Where the hand presses on a stapler's cover there is a shallow recess with two screws in it. Your part fills the recess, hides the screws and gives the palm a soft, non-slip place.

Datum: the recess floor and its rear end.

- **Recess:** 56.1 × 20.6 mm at the floor, 1.4 mm deep. Corner radii are 9.3 mm at the rear and 3.8 mm at the front. The walls open upward by 4°.
- **Screw wells:** round, 6.5 mm across, on the middle line at 15.8 and 43.8 mm. The screw heads lie 3.1 and 3.9 mm below the floor. The wells lean 1.5° from square to the floor, their bottoms toward the rear.

The palm presses with up to 170 N, 50,000 times, and sometimes drags sideways. The pad goes in last, by hand, and should come out again for service. 100,000 a year.

A soft grip that also has to snap in suggests one moulding in TPE. The pad is 55.7 × 20.2 mm, 0.2 mm clear all round, and 2 mm thick. It stands 0.6 mm proud of the recess, so the palm meets it before the hard rim. Its top edge is rounded by 0.6 mm.

The screw wells are there anyway, so they hold it. Two plugs on the underside enter them, each with a barb 7.0 mm across in a 6.5 mm well. The barb tapers toward its tip, which helps it in. No glue is needed, and the pad can be prised out to reach the screws.

The plugs are 3.0 mm long, which just clears the higher screw head. They are hollow, with a 3.8 mm bore: the barbs can give inward, and the plug's wall of about 1.4 mm avoids a thick lump that would sink the surface above.

CAD program (CadQuery, mm):

```python
"""Palm pad.

The rear end of the recess floor lies at x = 106.2, z = 22.6, not at the origin.
The floor rises by 1.5 degrees toward the front (+x); the screw wells run along z.
"""

from math import cos, radians, sin, tan
import cadquery as cq

SCREW_WELL = 6.6
COVER_SCREWS = (122, 150)
HUMP_ENDS, HUMP_HALF, HUMP_TOP, HUMP_TILT = (105, 163.5), 11.5, 24, 1.5
PAD_MARGIN, PAD_RECESS, PAD_T = 1.2, 1.4, 2


def peg(x, z0, z1, d, draft=1):
    """A round boss or core on the middle plane: d across at z0, narrowing toward z1."""
    height = abs(z1 - z0)
    cone = cq.Solid.makeCone(
        d / 2,
        d / 2 - height * tan(radians(draft)),
        height,
        cq.Vector(x, 0, z0),
        cq.Vector(0, 0, 1 if z1 > z0 else -1),
    )
    return cq.Workplane(obj=cone)


def hump_plane(depth):
    tilt = radians(HUMP_TILT)
    plane = cq.Plane(
        origin=(HUMP_ENDS[0], 0, HUMP_TOP),
        xDir=(cos(tilt), 0, sin(tilt)),
        normal=(-sin(tilt), 0, cos(tilt)),
    )
    return cq.Workplane(plane).workplane(offset=-depth)


def hump_plan(workplane, inset):
    half = HUMP_HALF - inset
    x0, r0 = inset, HUMP_HALF - 1 - inset
    x1, r1 = HUMP_ENDS[1] - HUMP_ENDS[0] - inset, 5 - inset
    return (
        workplane.moveTo(x0 + r0, -half)
        .lineTo(x1 - r1, -half)
        .tangentArcPoint((x1, r1 - half), relative=False)
        .lineTo(x1, half - r1)
        .tangentArcPoint((x1 - r1, half), relative=False)
        .lineTo(x0 + r0, half)
        .tangentArcPoint((x0, half - r0), relative=False)
        .lineTo(x0, r0 - half)
        .tangentArcPoint((x0 + r0, -half), relative=False)
        .close()
    )


pad = (
    hump_plan(hump_plane(PAD_RECESS), PAD_MARGIN + 0.2)
    .extrude(PAD_T, taper=4)
    .faces(">Z")
    .edges()
    .fillet(0.6)
)
for x in COVER_SCREWS:  # hollow plugs whose barbs grip the screw wells
    floor = HUMP_TOP - PAD_RECESS + (x - HUMP_ENDS[0]) * tan(radians(HUMP_TILT))
    pad = (
        pad.union(peg(x, floor + 0.5, floor - 1.6, SCREW_WELL - 0.1, draft=0.5))
        .union(peg(x, floor - 1.3, floor - 3, SCREW_WELL + 0.4, draft=12))
        .cut(peg(x, floor - 3, floor - 0.2, SCREW_WELL - 2.8))
    )

result = pad
```
